Gas springs hold the mower's cover open. I'm looking for the anchor at the floor end of each.

The floor is 3 mm steel sheet, and its top is the height datum. Under it a frame rail runs from 350 to 380 mm from the machine's middle plane; its corners are rounded to 4 mm. The spring's eye is 10 mm wide, with its middle 343.7 mm from that plane and its centre 13 mm up. It turns on a shoulder screw with an 8 mm shoulder, 10.2 mm long, and 11 mm of M6 thread. The screw comes from the inner side.

The spring pushes with 100 N, level when the cover is shut and rising by 25° when it is open. The inside of the closed cover begins at 373.3 mm. Two a machine, 300 a year.

The push is small, but it acts above a thin floor. I therefore use a low, long-footed plate, laser-cut from 8 mm S235 and welded down.

Its inner face lies at 348.8 mm, where the screw's shoulder ends. The frame rail's flat top begins at 354 mm, so it backs the sheet only under the plate's outer 2.8 mm. That is enough: the open spring presses down with 42 N, 10.3 mm inside the flat, and these 0.44 N m put only about 5 MPa into a 60 mm wide strip of the sheet. The foot is 60 mm long. A level push of 100 N at 13 mm height tips it with 1.3 N m, which is only about 22 N at the foot's ends.

The top is a 12 mm radius round the pivot, with straight tangents down to the foot.

The hole is tapped M6 through the full 8 mm after cutting. The screw therefore needs no nut on the side next to the cover. Its thread comes out 3 mm beyond the plate, still 13.5 mm from the closed cover.

The model, in CadQuery:

```python
"""Stay lug. Its origin is the pivot, 13 mm above the floor's top; Y points up and Z runs through the plate.
The heights RAIL_Z, RAIL_TOP, FLOOR_TOP and STAY_Z count from the ground."""

import math
import cadquery as cq

PLATE = 8  # thickness
TUBE = 30
RAIL_Z = 243
RAIL_TOP = RAIL_Z + TUBE / 2
STAY_PIN = (205, 274)
STAY_Z = STAY_PIN[1]
STAY_LUG_FOOT = 60
EYE_R = 12
FLOOR_T = 3
FLOOR_TOP = RAIL_TOP + FLOOR_T


def polar(r, angle, centre=(0, 0)):
    return (centre[0] + r * math.cos(math.radians(angle)), centre[1] + r * math.sin(math.radians(angle)))


def bearing_to(a, b):
    return math.degrees(math.atan2(b[1] - a[1], b[0] - a[0]))


foot = (-STAY_LUG_FOOT / 2, STAY_LUG_FOOT / 2)
drop = STAY_Z - FLOOR_TOP
hole = 6
r = EYE_R

tangent = lambda x, way: polar(r, bearing_to((0, 0), (x, -drop)) + way * math.degrees(math.acos(r / math.hypot(x, drop))))
plate = (
    cq.Workplane("XY")
    .moveTo(*tangent(foot[0], -1))
    .lineTo(foot[0], -drop)
    .lineTo(foot[1], -drop)
    .lineTo(*tangent(foot[1], 1))
    .threePointArc((0, r), tangent(foot[0], -1))
    .close()
    .moveTo(0, 0)
    .circle(hole / 2)
    .extrude(PLATE)
)

result = plate
```
